- The fixed core of a tiny outrunner motor on a quadcopter's arm; 2,000 needed yearly.
- Datum: motor axis, z = 0 on the arm's top face.
- Arm: 2 mm thick, four 2.2 mm holes on a 9 mm circle at 45 degrees to the arm. M2 x 4 screws come from below.
- Wound stator: 5 mm bore, bonded on, from z = 4.1 to 7.1. Its windings start at z = 3.4 and leave a 6.4 mm circle free round the axis.
- Two ball bearings 1.5 x 4 x 2 mm, outer faces at z = 0 and z = 8.2. They must line up.
- Rotor: its roof is at z = 8.5.
- Guard post: 2 mm thick, with a heel 4.0 mm outward of the axis and 1.2 mm high. The base must stop it moving inward by more than 0.1 mm. Another hook of the post ends 3.7 mm inward of the axis.
- Loads: 1.2 N upward, 7 mN m of torque, and 30 N from the post in a crash.

Bearing alignment decides the process. The tube and both bearing seats are turned in one chucking from 6061 bar, tube end outward; the lugs and threads are milled afterwards. The lower seat opens toward the chuck, so a hooked boring bar cuts it through the 3.4 mm bore before the part is cut off. The hook must stand out by more than the 0.3 mm shoulder.

A 6 mm boss rises to z = 4.1 and forms the stator's shoulder. Above it the tube is 4.96 mm across, which leaves a thin film for the bond. The seats are 3.99 mm for a light press. The 3.4 mm bore between them leaves shoulders that hold the bearings 4.2 mm apart.

Four lugs, 3.4 mm wide and 2 mm high, reach the screw circle. With 2 mm of arm, an M2 x 4 screw fills the thread and ends flush.

Between the two outer lugs the foot is filled out to a flat 3.9 mm from the axis. That flat is the post's stop, and it passes a crash load into the four screws. On the inward side the foot stays hollowed between its lugs, to clear the other hook.

CAD program (FreeCAD, mm):

```python
"""Motor base."""

import math

import FreeCAD as App
import Part
from FreeCAD import Vector

FOOT_PCD = 9
STOP_X = 3.9
LUG_D, LUG_H, LUG_BLEND, STOP_BLEND, FOOT_THREAD = 3.4, 2, 2.5, 1.3, 2
BOSS_D, TUBE_H, TUBE_BORE = 6, 8.2, 3.4
BEARING_D = 4
BEARING_W = 2
BEARING_SEAT = BEARING_D - 0.01                           # N7
STATOR_BORE = 5
STATOR_Z = 4.1
BOND = 0.04                                               # on the diameter of a bonded seat
LEAD_IN = 0.1
Z = Vector(0, 0, 1)


def slot(length, width):
    a, r = length / 2, width / 2
    edges = [
        Part.LineSegment(Vector(-a, -r, 0), Vector(a, -r, 0)).toShape(),
        Part.Arc(Vector(a, -r, 0), Vector(a + r, 0, 0), Vector(a, r, 0)).toShape(),
        Part.LineSegment(Vector(a, r, 0), Vector(-a, r, 0)).toShape(),
        Part.Arc(Vector(-a, r, 0), Vector(-a - r, 0, 0), Vector(-a, -r, 0)).toShape(),
    ]
    return Part.Face(Part.Wire(edges))


def foot():
    """Four lugs, and between the outer two the flat that stops the guard post."""
    bar = slot(FOOT_PCD, LUG_D).extrude(Z * LUG_H)
    lugs = [bar.rotated(Vector(0, 0, 0), Z, angle) for angle in (45, 135)]
    stop = Part.Face(Part.makePolygon([
        Vector(0, 0, 0), Vector(STOP_X, -STOP_X, 0), Vector(STOP_X, STOP_X, 0), Vector(0, 0, 0),
    ])).extrude(Z * LUG_H)
    body = lugs[0].multiFuse([lugs[1], stop]).removeSplitter()

    corner = LUG_D / 2 * math.sqrt(2)                     # where two lugs meet, from the axis
    inner = [e for e in body.Edges if e.BoundBox.ZLength > LUG_H / 2
             and abs(math.hypot(e.CenterOfMass.x, e.CenterOfMass.y) - corner) < 1e-3]
    body = body.makeFillet(LUG_BLEND, inner)
    ends = [e for e in body.Edges if e.BoundBox.ZLength > LUG_H / 2
            and abs(e.CenterOfMass.x - STOP_X) < 1e-3]
    return body.makeFillet(STOP_BLEND, ends)


part = foot().multiFuse([
    Part.makeCylinder(BOSS_D / 2, STATOR_Z),
    Part.makeCylinder((STATOR_BORE - BOND) / 2, TUBE_H),
]).removeSplitter()
part = part.cut(Part.makeCylinder(TUBE_BORE / 2, TUBE_H))
for z in (0, TUBE_H - BEARING_W):
    part = part.cut(Part.makeCylinder(BEARING_SEAT / 2, BEARING_W, Vector(0, 0, z)))
part = part.removeSplitter()

circles = [e for e in part.Edges if isinstance(e.Curve, Part.Circle)]
rims = [e for e in circles if abs(e.CenterOfMass.z - TUBE_H) < 1e-3]
rims += [e for e in circles if abs(e.CenterOfMass.z) < 1e-3
         and abs(e.Curve.Radius - BEARING_SEAT / 2) < 1e-3]
part = part.makeChamfer(LEAD_IN, rims)

for angle in (45, 135, 225, 315):
    a = math.radians(angle)
    centre = Vector(FOOT_PCD / 2 * math.cos(a), FOOT_PCD / 2 * math.sin(a), 0)
    part = part.cut(Part.makeCylinder(FOOT_THREAD / 2, LUG_H, centre))

result = part
Part.show(result)
```
